- Body of a 100 W servo motor; 50,000 a year
- Stations in mm behind the flange face; X across, Y up
- Machine: 40 square, pilot 30 h7 x 2.5, two M4 (7 mm heads, from behind) on a 46 circle at 45°
- Shaft seal 19 x 4, ending at 1.5
- Bearing 22 x 6 from 2.8: 90 N radial, 58 N axial both ways
- Stator 36.04 across, 15.7 to 45.8, clocked by a 2 mm dowel on top at 44.8; 0.95 N·m
- Brake 35.9 across, ending at 82
- End plate: spigot 36.46, seat at 86.5, M2.5 at ±(13.5, -15.9), dowel at (17.2, -16.6)
- Top, 19.9 up: plugs 9.2 x 2.6 at 53.75 and 4.8 x 3.1 at 71.5; M2.5 earth screw at 48, X -6.3; M2 at 39.8, 54, 63.8, 73.8, X ±8.7
- About 41 W of heat, 40 °C air, IP65; hand presses of 2 kN

Flange, bearing seat and stator seat must share one axis and carry heat to the machine, so they are one A380 die casting, turned in the bores, milled and painted. The pilot, the flange face and the earth lug's seat are masked and stay bright: paint there would spoil the fit, the heat's way out and the protective earth. The body is 39.8 mm square. Two opposite corners are relieved for the M4 heads, which leaves 1.35 mm of wall round the stator there and 1.9 mm at the flats.

The stator's seat is 36.00 mm, 0.04 tight. Cold pressing would exceed 2 kN, but at 120 °C the seat opens by 0.08 mm and the stator slides in.

A shoulder and a ring groove hold the bearing both ways. Its boss stands free in a cored ring, and the two solid corners are cored 24 mm deep, to avoid thick metal. The cover screws' holes are blind: they stop about 0.4 mm short of the bore, so no water follows the threads.

The part in build123d (millimetres):

```python
"""Housing."""

from math import cos, radians, sin, tan
from build123d import *

FLANGE, EAR, CORNER_R = 40, 5, 2.5
PILOT_D, PILOT_H = 30, 2.5
MOUNT_PCD, MOUNT_D, MOUNT_ANGLE = 46, 4.5, 45  # holes in the two ears
LEAD_IN = 0.3
BODY, HOUSING_END = 39.8, 86.5
RELIEF = (7.7, 7, 3.8, 0.6)
TOP = BODY / 2
SEAL_D = 19
SEAL_END = 1.5
LIP_D = 17.6
FRONT_BEARING, FRONT_AT = (10, 22, 6, 13.8), 2.8  # 6900, clearance C3 as both rings are pressed: bore, outside, width, inner ring
SHIELD_RELIEF_D, BOSS_D, BOSS_END, POCKET_D = 20.2, 26, 10.7, 33.4  # bearing boss and the pocket round it
BORE_GROOVE_D, BORE_GROOVE_W = 23, 1.3  # for a DIN 472 ring 22 x 1
CHAMBER_D, STATOR_D, PASSAGE_D, PLATE_BORE = 35.2, 36, 36.1, 36.5  # the bore's steps
PHASE_WINDOW, BRAKE_WINDOW, WINDOW_R = (53.75, 10.6, 3.4), (71.5, 6.2, 4), 1.3  # for the plugs: station, width, length; corner radius
EARTH_AT = (48, -6.3)  # station and offset of the earth screw
STATOR_PIN_AT = 44.8
COVER_THREAD, COVER_DRILL = 2.6, 3.2  # blind M2 holes for the covers
PLATE_SCREW, DOWEL_AT = (13.5, -15.9), (17.2, -16.6)  # in the solid corners
CORNER_POCKET = ((15.4, -15.4), 6.2, 4.8, 24)  # cored into the two solid corners: place, mouth, floor, depth
PLATE_THREAD = 5.5
PLATE_DRILL = 7.5
DOWEL_D = 2
DOWEL_IN = 3.5
SPIGOT_AT = 82
SCREW_Y = 8.7
POWER_AT = 36.8
POWER_SCREWS = (3, 17.2)
MIDDLE_AT = 57.9
MIDDLE_SCREWS = (5.9, 15.9)
SHEET = 0.35
SHEETS = 86
STACK_AT = 15.7
STACK = SHEET * SHEETS
FRONT_END = FRONT_AT + FRONT_BEARING[2]
STACK_END = STACK_AT + STACK
STAND = (Align.CENTER, Align.CENTER, Align.MIN)
HANG = (Align.CENTER, Align.CENTER, Align.MAX)


def polar(r, angle):
    return (r * cos(radians(angle)), r * sin(radians(angle)))


def spun(point, angle):
    c, s = polar(1, angle)
    return (point[0] * c - point[1] * s, point[0] * s + point[1] * c, *point[2:])


def diagonal(point):
    return [point, spun(point, 180)]


def shape(corners, plane=Plane.XY):
    """A polygon of (x, y) or (x, y, corner radius)."""
    with BuildSketch(plane) as sketch:
        with BuildLine():
            spans = []
            for k, corner in enumerate(corners):
                at = Vector(*corner[:2])
                back, on = ((Vector(*corners[n % len(corners)][:2]) - at).normalized() for n in (k - 1, k + 1))
                r, half = (corner[2] if len(corner) > 2 else 0), radians(back.get_angle(on)) / 2
                spans.append((at + back * r / tan(half), at + on * r / tan(half)))
                if r:
                    ThreePointArc(spans[-1][0], at + (back + on).normalized() * (r / sin(half) - r), spans[-1][1])
            for before, after in zip(spans, spans[1:] + spans[:1]):
                Line(before[1], after[0])
        make_face()
    return sketch.sketch


def level(z):
    return Plane.XY.offset(z)


def section(points):
    """Half the section of a round piece, from (diameter, z) or (diameter, z, corner radius)."""
    return shape([(d / 2, *rest) for d, *rest in points], Plane.XZ)


def relief_corners(side, relief):
    mouth, root, root_r, edge_r = relief
    h = side / 2
    return [(h, h - mouth, edge_r), (h - root, h - root, root_r), (h - mouth, h, edge_r)]


def body_outline(side, relief, z):
    """The square section, with reliefs for the mounting screws on one diagonal."""
    half = [(side / 2, -side / 2, CORNER_R), *relief_corners(side, relief)]
    return shape(half + [spun(p, 180) for p in half], level(z))


def cover_screws(stations, y=SCREW_Y):
    return [(x, side * y) for x in stations for side in (-1, 1)]


def top_screws():
    """Station and offset of the eight cover screws in the housing."""
    return cover_screws([POWER_AT + x for x in POWER_SCREWS] + [MIDDLE_AT + x for x in MIDDLE_SCREWS])


def from_above(height):
    """A plane over the axis on which x is the station and y the offset."""
    return Plane((0, height, 0), x_dir=(0, 0, 1), z_dir=(0, 1, 0))


def housing_skin(stock=0.0):
    with BuildPart() as skin:
        with BuildSketch(level(-stock)):
            RectangleRounded(FLANGE, FLANGE, CORNER_R)
        extrude(amount=EAR + stock)
        extrude(body_outline(BODY, RELIEF, EAR), amount=HOUSING_END - EAR + stock, dir=(0, 0, 1))
    return skin.part


def housing_bore():
    """The turned bore from the front to the rear, as (diameter, station)."""
    seat, c = FRONT_BEARING[1], LEAD_IN
    return [(SEAL_D + 2 * c, -PILOT_H), (SEAL_D, -PILOT_H + 0.5), (SEAL_D, SEAL_END), (LIP_D, SEAL_END), (LIP_D, FRONT_AT - c),
            (SHIELD_RELIEF_D, FRONT_AT - c), (SHIELD_RELIEF_D, FRONT_AT), (seat, FRONT_AT), (seat, FRONT_END - 0.3),
            (BORE_GROOVE_D, FRONT_END - 0.3), (BORE_GROOVE_D, FRONT_END - 0.3 + BORE_GROOVE_W), (seat, FRONT_END - 0.3 + BORE_GROOVE_W),
            (seat, BOSS_END - c), (seat + 2 * c, BOSS_END), (CHAMBER_D, BOSS_END), (CHAMBER_D, STACK_AT), (STATOR_D, STACK_AT),
            (STATOR_D, STACK_END + 1), (PASSAGE_D, STACK_END + 2), (PASSAGE_D, SPIGOT_AT - 1), (PLATE_BORE, SPIGOT_AT - 0.5),
            (PLATE_BORE, HOUSING_END - 0.8), (PLATE_BORE + 2 * c, HOUSING_END)]


def housing_pocket():
    """The cored ring round the bearing boss."""
    return [(BOSS_D, BOSS_END + 1), (BOSS_D + 1, FRONT_AT, 1), (POCKET_D - 1, FRONT_AT, 1), (POCKET_D, BOSS_END + 1)]


def corner_pockets(past=0.0):
    place, mouth, floor, depth = CORNER_POCKET
    with BuildPart() as pockets:
        with Locations(level(-past)), Locations(*diagonal(place)):
            Cone(mouth / 2, floor / 2, depth + past, align=STAND)
        fillet(pockets.edges().group_by(Axis.Z)[-1], 1)
    return pockets.part


with BuildPart() as housing:
    add(housing_skin())
    revolve(section([(0, -PILOT_H), (PILOT_D - 2 * LEAD_IN, -PILOT_H), (PILOT_D, LEAD_IN - PILOT_H), (PILOT_D, 0), (0, 0)]), Axis.Z)
    revolve(section([(0, -PILOT_H), *housing_bore(), (0, HOUSING_END)]), Axis.Z, mode=Mode.SUBTRACT)
    revolve(section(housing_pocket()), Axis.Z, mode=Mode.SUBTRACT)
    add(corner_pockets(), mode=Mode.SUBTRACT)
    with PolarLocations(MOUNT_PCD / 2, 2, MOUNT_ANGLE):
        Cylinder(MOUNT_D / 2, EAR, align=STAND, mode=Mode.SUBTRACT)
    with Locations(level(HOUSING_END)):
        with Locations(*diagonal(PLATE_SCREW)):
            Cylinder(2.5 / 2, PLATE_THREAD, align=HANG, mode=Mode.SUBTRACT)
            Cylinder(2.05 / 2, PLATE_DRILL, align=HANG, mode=Mode.SUBTRACT)
        with Locations(DOWEL_AT):
            Cylinder(DOWEL_D / 2, DOWEL_IN + 1, align=HANG, mode=Mode.SUBTRACT)
    with BuildSketch(from_above(TOP)):
        for at, width, length in (PHASE_WINDOW, BRAKE_WINDOW):
            with Locations((at, 0)):
                RectangleRounded(length, width, WINDOW_R)
        with Locations(EARTH_AT):
            Circle(2.5 / 2)
        with Locations((STATOR_PIN_AT, 0)):
            Circle(DOWEL_D / 2)
    extrude(amount=-6, mode=Mode.SUBTRACT)
    with Locations(from_above(TOP)), Locations(*top_screws()):
        Cylinder(2 / 2, COVER_THREAD, align=HANG, mode=Mode.SUBTRACT)
        Cylinder(1.6 / 2, COVER_DRILL, align=HANG, mode=Mode.SUBTRACT)

result = housing.part
```
